When the supply is dead, a mechanic opens a hole in the back of the actuator and turns a gear shaft with a socket wrench. Please design the plug that closes this hole. It is opened with a flat screwdriver, seldom, but perhaps after years of mud and washing.

All depths count from the seat in the zinc cover:

- thread M16 x 1.5, 12 mm deep
- round its mouth, a seat for a 16 x 2 mm O-ring, 21.4 mm wide and 1.6 mm deep
- the seat is the floor of a recess 26 mm wide and over 5 mm deep; nothing may stand out of it
- the shaft ends 12 mm down and turns.

The joint must be IP67 (1 m of water), from -25 to 70 °C. We build 30,000 actuators a year with one plug each.

Almost nothing loads this plug: 1 m of water presses on it with 0.01 N/mm² x 360 mm² = 3.6 N. What matters is that it still unscrews after years in the wet. A plastic thread can't corrode into the zinc, and glass-filled nylon is stiff enough for thread and screwdriver slot, so I mould it in one piece.

The head is 24.5 mm wide. It covers the O-ring's seat with a rim of 1.5 mm to spare and clears the recess by 0.75 mm. Seated flat, it squeezes the 2 mm cord to 1.6 mm, or 20%, however hard it is tightened. At 3 mm high it stays well inside the recess.

The shank is 9 mm long, which leaves 3 mm to the turning shaft. It is hollow, 11 mm inside, because a solid 16 mm shank would sink as it cools and spoil the thread. Two crossed slots, 9 x 1.8 mm and 2.2 mm deep, take the blade and leave 1.8 mm of floor below them.

The model, in CadQuery:

```python
"""Override plug."""

import math

import cadquery as cq

PLUG_HEAD_D = 24.5
PLUG_THREAD = 16
PLUG_L = 9


def turned(*points):
    """A solid of revolution about z through (diameter, z) points."""
    return (
        cq.Workplane("XZ")
        .polyline([(d / 2, z) for d, z in points])
        .close()
        .revolve(360, (0, 0), (0, 1))
    )


plug = turned((0, 3), (PLUG_HEAD_D - 5, 3), (PLUG_HEAD_D, 2), (PLUG_HEAD_D, 0), (PLUG_THREAD, 0), (PLUG_THREAD, 1 - PLUG_L),
              (PLUG_THREAD - 2, -PLUG_L), (11, -PLUG_L), (10.5, -1), (0, -1))

# cross slot, its walls drawn in by 3 degrees towards the floor
draft = 2 * 2.2 * math.tan(math.radians(3))
slot = (
    cq.Workplane("XY")
    .workplane(offset=3)
    .slot2D(9, 1.8)
    .workplane(offset=-2.2)
    .slot2D(9 - draft, 1.8 - draft)
    .loft(ruled=True)
)
cross = slot.union(slot.rotate((0, 0, 0), (0, 0, 1), 90))

result = plug.cut(cross)
```
